A paraplegic pilot's thigh, 160 mm across, is held in an exoskeleton by a stiff crescent-shaped shell of 176 mm inside diameter and 100 mm height, which covers only the outer side, from 8 mm beyond the leg's middle, where its corners are rounded to 30 mm, and is closed by a 38 mm strap round the outside. Something soft must line the whole round, because the leg presses forwards or backwards on the shell with 680 N in steady use and 1,640 N for moments, and the pilot cannot feel a sore starting. It has to open so that it goes round the leg from the side, it meets sweat, and a 9 mm wide edge binding must find room on its outer face just below the shell; two are needed a year.

Between leg and shell there are 8 mm all round, so the liner is a strip of 8 mm foam. This has to be closed-cell, so that it soaks up no sweat, and firm enough to keep half its thickness under 100 kPa; soft upholstery foam would be pressed flat. It is cut flat and bent into place, which needs no mould for two pieces a year.

Its height is 120 mm, 10 mm more than the shell at top and bottom. The shell's hard edges therefore always press on foam and never on skin, and the 9 mm binding fits on the lower overhang with 1 mm to spare.

The strip covers 356° of the round, about 522 mm along its middle. The 4° left open make a gap of some 6 mm, where the liner parts to go round the leg.

On the 72 × 100 mm that the shell backs fore and aft, less its two rounded corners, which leaves 6,810 mm², the steady load means 100 kPa, and the short peak about 241 kPa. Foam evens this out but does not lower the average, so the skin has to be checked after use. Skin that is pressed without pause begins to lose its blood flow at some 4 kPa, and no shell on this thigh can have 25 times the area, so the time under load must be kept short. The first walks last 15 minutes at most; then the strap is opened and the skin looked at. They become longer only if all redness fades within half an hour, and if it stays, the pilot does not walk again until the skin has healed and the fit has been put right.

CAD program (CadQuery, mm):

```python
"""Thigh liner, bent as it is worn. The origin is the middle of one end; the leg's axis runs along Z through X 0, Y 84."""

import cadquery as cq

LINER = 8
LINER_H = 120
THIGH_R = 80

# Round a limb, open toward the other leg
radius, angle = THIGH_R + LINER / 2, 356

result = (
    cq.Workplane("YZ")
    .rect(LINER, LINER_H)
    .revolve(angle, (radius, 0), (radius, 1))
)
```
